Inside a prosthetic hand, the thumb's cord comes down the palm and has to turn toward the thumb. This piece holds the pulley that turns it. Coordinates in mm: x to the thumb side, y to the back, z up.

- Cord: 0.6, up to 140 N. It comes down at x = -0.9, y = 0.65 and leaves level at z = 62, toward x = 22, y = -23.5.
- Pulley: rim radius 4, cord at 3.3, 2.8 wide, turning on a 3 x 8 dowel that is fixed here.
- Mounting plate: y = -3 to -1, with a window x -4.6 to 7.4, z 60 to 71.5, R1 corners, and M2 threads at (-7.9, 65.5) and (10.7, 65.5). Fitted from behind.
- Motors behind leave room to y = 2.8; a cover in front, to y = -12.
- A slack cord must not slip off the pulley.
- 100 a year.

The cord turns through a right angle, so the dowel carries 140 × √2 = 198 N. It bears on 4.8 mm of its length, outside the pulley's slot: 198 / (3 × 4.8) = 14 MPa. PA12 takes that, and printing gives me the skewed slot directly. Only the dowel's hole is reamed, to 2.9 mm for a press.

The slot stands 43.5° round from square, in the plane of both runs of the cord. The pulley goes in from the front, through a mouth 3.2 mm wide and 8.6 mm high. A mouth at the back would be open just where the cord wraps round, and a slack cord could lift out of the groove. Instead a round wall, 4.3 mm from the dowel's axis, stands behind the cord and follows the pulley's rim at 0.3 mm, half a cord. Level with the dowel there is hardly room for it: one corner of the slot comes 0.3 mm through the back face, and behind the pulley's groove only 0.4 mm of wall is left, too thin to count on. It is the wall from 45° further down that keeps the cord in; there it is at least 1.3 mm thick behind the groove. The cord comes down to the pulley through a way 1.8 mm wide, and leaves through the mouth.

The body fills the plate's window with 0.1 mm of play a side, and the window takes the sideways and upward pull. Behind the plate a 3.2 mm flange spreads out to the two screws. The cord also pulls forward, which presses this flange against the plate, so the screws carry little. Their heads are countersunk, because the motors are only 0.6 mm behind.

The model, in build123d:

```python
"""Idler block. It is keyed in a window of the chassis, from behind."""

import math
from collections import namedtuple
from build123d import *

TIGHT_D = 2.9
CORD_D, CORD_HOLE = 0.6, 1.8                            # braided polyethylene tendon, which breaks at 450 N; its tunnels
Pulley = namedtuple("Pulley", "rim groove width slot")
PULLEY_PLAY, SHROUD = 0.2, 0.3                          # beside a pulley; round a pulley or a spool, too narrow for the tendon
SWING_AT = (22, -23.5, 63.5)
THUMB_CORD_Z = 62                                       # the tendon passes through the swing axis at this height, so its pull doesn't turn the swing
GEAR_T = 3                                              # width of the swing's sector and of the five worm wheels
FIT = 0.2
CHASSIS_Y, SHEET_T = -3, 2
CHASSIS_BACK = CHASSIS_Y + SHEET_T
MOTOR_Y = 7.8
MOTOR_X = {"index": 22.8, "middle": 10, "thumb": -4.2, "ring": -17.2, "little": -30}
Worm = namedtuple("Worm", "module pitch_d length teeth")  # one start, right hand; the teeth of its wheel
DIGIT_WORM = Worm(0.5, 6.5, 15, 22)
SPOOL_Y = MOTOR_Y - (DIGIT_WORM.pitch_d + DIGIT_WORM.module * DIGIT_WORM.teeth) / 2
DRUM_R = 2.4
SPOOL_STEPS = (-4.6, GEAR_T / 2, 2.3, 4.5, 5.1)         # along a spool, from the middle of its wheel: sleeve, friction flange, drum, slotted flange, end
DEAD_TURNS = 1.5
CORD_R = DRUM_R + CORD_D / 2
CORD_AT = SPOOL_STEPS[3] - (DEAD_TURNS + 0.5) * CORD_D  # where the tendon leaves the drum of an open digit
CORD_DROP = (MOTOR_X["thumb"] + CORD_AT, SPOOL_Y + CORD_R)  # the thumb's tendon runs down behind the chassis, to an idler that aims it at the swing axis
IDLER_TOP = (CORD_DROP[0], CORD_DROP[1] - 1.1)
IDLER, IDLER_PIN = Pulley(4, 3, 2.8, 1.3), 8            # its ISO 2338 dowel
IDLER_R, IDLER_TURN = IDLER.groove + CORD_D / 2, math.degrees(math.atan2(SWING_AT[0] - IDLER_TOP[0], IDLER_TOP[1] - SWING_AT[1]))
IDLER_WINDOW, IDLER_FRONT, IDLER_BACK = (-4.6, 7.4, 60, 71.5), -7, 2.2  # x and z of its block's window in the chassis; y of that block's faces
IDLER_SCREWS = [(-7.9, 65.5), (10.7, 65.5)]
SUB = Mode.SUBTRACT
FAR = 60


def outline(*corners):
    """A sketch through corners (u, v); a third number rounds that corner."""
    face = Face(Wire.make_polygon([(c[0], c[1], 0) for c in corners]))
    for u, v, radius in (c for c in corners if len(c) > 2):
        face = face.fillet_2d(radius, [face.vertices().sort_by_distance((u, v, 0))[0]])
    return face


def oblong(u0, u1, v0, v1, radius=0):
    return outline(*[(u, v, radius) if radius else (u, v) for u, v in ((u0, v0), (u1, v0), (u1, v1), (u0, v1))])


def disc(radius, u=0, v=0):
    return Pos(u, v) * Face(Wire.make_circle(radius))


def across(sketch, x0, x1, mode=Mode.ADD, at=Location()):
    """Extrudes a side view (y, z) from x0 to x1."""
    return extrude(at * (Plane.YZ.offset(x0) * sketch), x1 - x0, dir=Plane(at).x_dir, mode=mode)


def through(sketch, y0, y1, mode=Mode.ADD, at=Location()):
    """Extrudes a front view (x, z) from y0 to y1."""
    return extrude(at * (Plane.XZ.offset(-y0) * sketch), y1 - y0, dir=Plane(at).y_dir, mode=mode)


def turned(*corners, mode=Mode.ADD, at=Location()):
    """Revolves a section (radius, z) about z."""
    revolve(at * (Plane.XZ * outline(*corners)), Axis(at.position, Plane(at).z_dir), mode=mode)


def countersink_d(d):
    """The mouth that sinks the head of an ISO 10642 screw just below the face."""
    return round(2.24 * d + 0.2, 1)


def countersink(at, d, depth):
    """A hole for an ISO 10642 screw of size d, down from the face at `at`."""
    head = countersink_d(d) / 2
    turned((0, 1), (head, 1), (head, 0), (0.55 * d, 0.55 * d - head), (0.55 * d, -depth), (0, -depth), mode=SUB, at=at)


IDLER_AT = Pos(*IDLER_TOP, THUMB_CORD_Z + IDLER_R) * Rot(0, 0, IDLER_TURN) * Pos(0, -IDLER_R, 0)

(left, right, low, high), play, back = IDLER_WINDOW, FIT / 2, CHASSIS_BACK
rim, slot = IDLER.rim + SHROUD, IDLER.width / 2 + PULLEY_PLAY
with BuildPart() as part:
    through(oblong(left + play, right - play, low + play, high - play, 1), IDLER_FRONT, back)
    chamfer(part.faces().sort_by(Axis.Y)[0].edges(), 0.5)
    through(oblong(IDLER_SCREWS[0][0] - 3.1, IDLER_SCREWS[1][0] + 3.1, low + play, high + 1.5, 3), back, IDLER_BACK)
    for x, z in IDLER_SCREWS:
        countersink(Pos(x, IDLER_BACK, z) * Rot(-90, 0, 0), 2, IDLER_BACK - back)
    # The idler's room, which hugs its rim behind, where the tendon wraps, and lets idler and tendon out to the front; and the tendon's way in
    across(disc(rim) + oblong(-FAR, 0, -rim, rim), -slot, slot, SUB, IDLER_AT)
    across(oblong(IDLER_R - 1, FAR, 0, FAR), -CORD_HOLE / 2, CORD_HOLE / 2, SUB, IDLER_AT)
    across(disc(TIGHT_D / 2), -IDLER_PIN / 2, FAR, SUB, IDLER_AT)

result = part.part
```
